A robot's elbow needs a belt pulley that stays still with the lower link while the upper one turns. Please design pulley and support. Zero is the lower link's top.

The support stands on a bridge at -48, which has six arc slots, 3.4 wide, on a 22 mm circle, so that the pulley can be turned a few degrees and locked. From -2 to +13 a plain bush, 28 mm in bore, steadies it inside the turning joint, whose bore is otherwise 29.5.

The belt is 15 wide with round teeth at 5 mm pitch, and runs at +39. The ratio asks for 32 teeth. The belt may pull 270 N. The upper link is lowered over the pulley through a 58 mm hole.

A cable with a 9 mm plug and a 4 mm tube go up the middle, in a lining 0.5 mm thick. Output is 200 robots a year.

Making post and pulley in one piece saves a joint that could slip. It is turned from 7075 and drilled through, and the 32 grooves are then cut on the mill.

The post is 28 mm, to suit the bush, and 95.5 long. Its 16 mm bore leaves 15 inside the lining, enough for the plug. The 6 mm wall takes six M3 threads in the foot, on the bridge's 22 mm circle.

The toothed head is 17 wide, 2 more than the belt. A 1.5 mm rim below keeps the belt on. The rim is 55 across, so the upper link still passes over it. The top has no rim.

From the bush's middle to the belt is 33.5 mm, so 270 N bends the post with 9 N·m. That gives 9,000 x 14 / 27,000 = 5 MPa. The belt's torque is 270 N x 25.5 mm = 6.9 N·m, or about 105 N at each screw.

The model, in FreeCAD:

```python
"""First elbow post."""

import math

import FreeCAD as App
import Part
from FreeCAD import Vector

PITCH = {2.5: 0.45, 3: 0.5, 4: 0.7, 5: 0.8, 6: 1, 8: 1.25}  # ISO 261 coarse
EDGE = 0.5  # usual chamfer and lead-in
HTD5 = {"pitch": 5, "land": 0.57, "groove": 3, "tip": 0.55}
RIM = 2.5
RIM_T = 1.5
BELT_PLAY = 2
LINK_1 = {"ledge": 48}
BELT_2 = {"z": 29, "form": HTD5, "width": 15, "teeth": (32, 32)}  # bears 270 N
ELBOW_GAP = 10
POST_D = 28
POST_BORE = 16
POST_PCD = 22


def ring(pcd, count, start=0, z=0):
    turns = [math.radians(start + 360 * k / count) for k in range(count)]
    return [Vector(pcd / 2 * math.cos(t), pcd / 2 * math.sin(t), z) for t in turns]


def drilled(body, spots, d, depth):
    """Holes going up from the spots."""
    return body.cut([Part.makeCylinder(d / 2, depth, p) for p in spots])


def tapped(body, spots, m, depth):
    """A blind thread; the tap drill goes three pitches deeper."""
    body = drilled(body, spots, m, depth)
    return drilled(body, spots, round(m - PITCH[m], 1), depth + 3 * PITCH[m])


def contour(profile):
    """The corners of a turned profile, given as (diameter, z) or (diameter, z, chamfer)."""
    corners, points = [Vector(p[0] / 2, 0, p[1]) for p in profile], []
    for k, (p, corner) in enumerate(zip(profile, corners)):
        sides = (corners[k - 1], corners[(k + 1) % len(corners)])
        points += [corner + (s - corner).normalize() * p[2] for s in sides] if len(p) > 2 else [corner]
    return points


def turned(profile):
    """The half section of a turned piece about z."""
    points = contour(profile)
    return Part.Face(Part.makePolygon(points + points[:1]))


def pitch_radius(teeth, form):
    return teeth * form["pitch"] / (2 * math.pi)


def tip_d(teeth, form):
    return 2 * (pitch_radius(teeth, form) - form["land"])


def face_w(belt):
    return belt["width"] + BELT_PLAY


def rim_d(teeth, form):
    return round(tip_d(teeth, form) + 2 * RIM)


def groove_circle(teeth, form):
    """The radius at which the centres of a pulley's grooves and tip radii lie."""
    return tip_d(teeth, form) / 2 - form["tip"]


def toothed(teeth, z0, z1, form):
    """What is cut from a pulley's blank between two heights: all that lies outside its teeth."""
    r, centres = tip_d(teeth, form) / 2, groove_circle(teeth, form)
    groove, tip = form["groove"] / 2, form["tip"]
    half = 2 * math.asin((groove + tip) / (2 * centres))  # angle from a groove to its tip radius

    def polar(radius, angle):
        return Vector(radius * math.cos(angle), radius * math.sin(angle), z0)

    edges = []
    for k in range(teeth):
        mid = 2 * math.pi * k / teeth
        centre = polar(centres, mid)
        ends, flanks, middles = [], [], []
        for angle in (mid - half, mid + half):
            tip_centre = polar(centres, angle)
            inward = (centre - tip_centre).normalize()
            outward = Vector(math.cos(angle), math.sin(angle), 0)
            ends.append(polar(r, angle))
            flanks.append(tip_centre + inward * tip)
            middles.append(tip_centre + (inward + outward).normalize() * tip)
        crest = polar(r, mid + math.pi / teeth)
        following = polar(r, mid + 2 * math.pi / teeth - half)
        edges += [
            Part.Arc(ends[0], middles[0], flanks[0]).toShape(),
            Part.Arc(flanks[0], polar(centres - groove, mid), flanks[1]).toShape(),
            Part.Arc(flanks[1], middles[1], ends[1]).toShape(),
            Part.Arc(ends[1], crest, following).toShape(),
        ]
    inside = Part.Face(Part.Wire(edges)).extrude(Vector(0, 0, z1 - z0))
    return Part.makeCylinder(rim_d(teeth, form) / 2 + 1, z1 - z0, Vector(0, 0, z0)).cut(inside)


def post_top(belt):
    return ELBOW_GAP + belt["z"] + face_w(belt) / 2


def post_blank(link, belt):
    top, d = post_top(belt), rim_d(belt["teeth"][0], belt["form"])
    seat = top - face_w(belt) - RIM_T
    ledge = link["ledge"]
    return [(POST_BORE, -ledge, EDGE), (POST_D, -ledge, EDGE), (POST_D, seat), (d, seat, 0.3), (d, top), (POST_BORE, top, EDGE)]


link = LINK_1
belt = BELT_2

top = post_top(belt)
tube = turned(post_blank(link, belt)).revolve(Vector(0, 0, 0), Vector(0, 0, 1), 360)
tube = tube.cut(toothed(belt["teeth"][0], top - face_w(belt), top, belt["form"]))
tube = tapped(tube, ring(POST_PCD, 6, 30, -link["ledge"]), 3, 8.5)

result = tube
Part.show(result)
```
